A long sheet-metal guard stands in front of a cable trough. Its near end must be closed, and this piece also ties guard to trough. Heights count from the machine frame, and x runs forward from the track's middle.

- The guard's inner surface runs up x = 100.5 from height 20 to 234.4, slopes at 45° to x = 81.4 at 253.5, then runs level back to x = 46. The piece stays on it for good.
- The trough's rear wall has its inner face at x = -3.5 and its top at 167.
- The trough's floor has its upper face at 41.5. Its front flange hangs down with its outer face at x = 55.
- Two 5.5 mm holes in the rear wall lie 13 mm in from the end, at heights 65 and 125. Screws enter from behind.
- Guard and end must come off together toward the front.

Twenty are made a year.

The end has to fill the guard's outline yet straddle a trough that stays behind, so it is a stepped plate. Its lower edge runs at height 42 over the trough's floor, then steps down at x = 55.5 to height 20. Both edges keep 0.5 mm from the trough for weld distortion.

One tab is folded along the rear edge and lies against the inside of the trough's rear wall. A tab outside that wall would block removal; inside, this end simply draws forward with the guard once its two M4 screws and the guard's other screws are out. The tab is 22 mm long, with two 5.4 mm holes for clinch nuts, so nobody has to hold a nut inside the trough. Its top corner is cut off at a slant.

I use 1.5 mm DC01, which folds and welds easily. The laser cuts outline and holes, and one bend finishes the piece before welding and powder coating.

The model, in build123d:

```python
"""Near guard end."""

import math
from build123d import *

CLINCH_HOLE = {3: 4.2, 4: 5.4}
CORNER_R = 3
WELD_PLAY = 0.5
SHEET = 1.5
GUARD_FACE, GUARD_LIP, GUARD_FOOT, GUARD_TOP, GUARD_CHAMFER = 102, 46, 20, 255, 20
TROUGH_BACK, TROUGH_FRONT, TROUGH_FLOOR, TROUGH_TOP = -5, 53.5, 40, 167
GUARD_IN, MITRE = GUARD_FACE - SHEET, SHEET * math.tan(math.radians(22.5))
TAB_X, TAB_L, TAB_HOLE, TAB_ZS, TAB_FOOT, TAB_TOP, TAB_ROOT = TROUGH_BACK + SHEET, 22, 13, (65, 125), 44, 140, 4
END_FLOOR, END_STEP = TROUGH_FLOOR + SHEET + WELD_PLAY, TROUGH_FRONT + SHEET + WELD_PLAY
END_OUTLINE = [(TAB_X, TAB_FOOT), (TAB_X + TAB_ROOT, TAB_FOOT), (TAB_X + TAB_ROOT, END_FLOOR), (END_STEP, END_FLOOR, CORNER_R),
               (END_STEP, GUARD_FOOT), (GUARD_IN, GUARD_FOOT),
               (GUARD_IN, GUARD_TOP - GUARD_CHAMFER - MITRE, 2), (GUARD_FACE - GUARD_CHAMFER - MITRE, GUARD_TOP - SHEET, 2),
               (GUARD_LIP, GUARD_TOP - SHEET), (GUARD_LIP, TROUGH_TOP, 1), (TAB_X, TROUGH_TOP)]


def outline(points):
    """A polygon; a point's third number rounds that corner."""
    with BuildSketch() as sketch:
        area = sum(a[0] * b[1] - b[0] * a[1] for a, b in zip(points, points[1:] + points[:1]))
        Polygon(*[p[:2] for p in (points if area > 0 else points[::-1])], align=None)
        for x, y, radius in (p for p in points if len(p) == 3):
            fillet(sketch.vertices().sort_by_distance((x, y, 0))[0], radius)
    return sketch.sketch


def folded(path, t, radii=None):
    """The section of a bent sheet that lies to the left of path."""
    ways = [(Vector(b) - Vector(a)).normalized() for a, b in zip(path, path[1:])]
    one, other = [], []
    for k, (point, a, b) in enumerate(zip(path, ways[:1] + ways, ways + ways[-1:])):
        across = Vector(point) + Vector(-a.Y - b.Y, a.X + b.X) * (t / (1 + a.dot(b)))
        rounds = [(), ()]
        if 0 < k < len(path) - 1:
            r = radii[k - 1] if radii else t
            rounds = [(r + t,), (r,)] if a.cross(b).Z > 0 else [(r,), (r + t,)]
        one.append((*point, *rounds[0]))
        other.append((across.X, across.Y, *rounds[1]))
    return outline(one + other[::-1])


def guard_end_path():
    return [(TAB_X, TAB_L), (TAB_X, 0), (GUARD_IN, 0)]


with BuildPart() as end:
    extrude(folded(guard_end_path(), SHEET), GUARD_TOP)
    extrude(Plane.XZ * outline(END_OUTLINE), TAB_L, both=True, mode=Mode.INTERSECT)
    with BuildSketch(Plane.YZ.offset(TAB_X)):
        add(outline([(TAB_ROOT, TROUGH_TOP), (TAB_L, TAB_TOP), (TAB_L, TROUGH_TOP)]))
        with Locations([(TAB_HOLE, z) for z in TAB_ZS]):
            Circle(CLINCH_HOLE[4] / 2)
    extrude(amount=SHEET, mode=Mode.SUBTRACT)

result = end.part
```
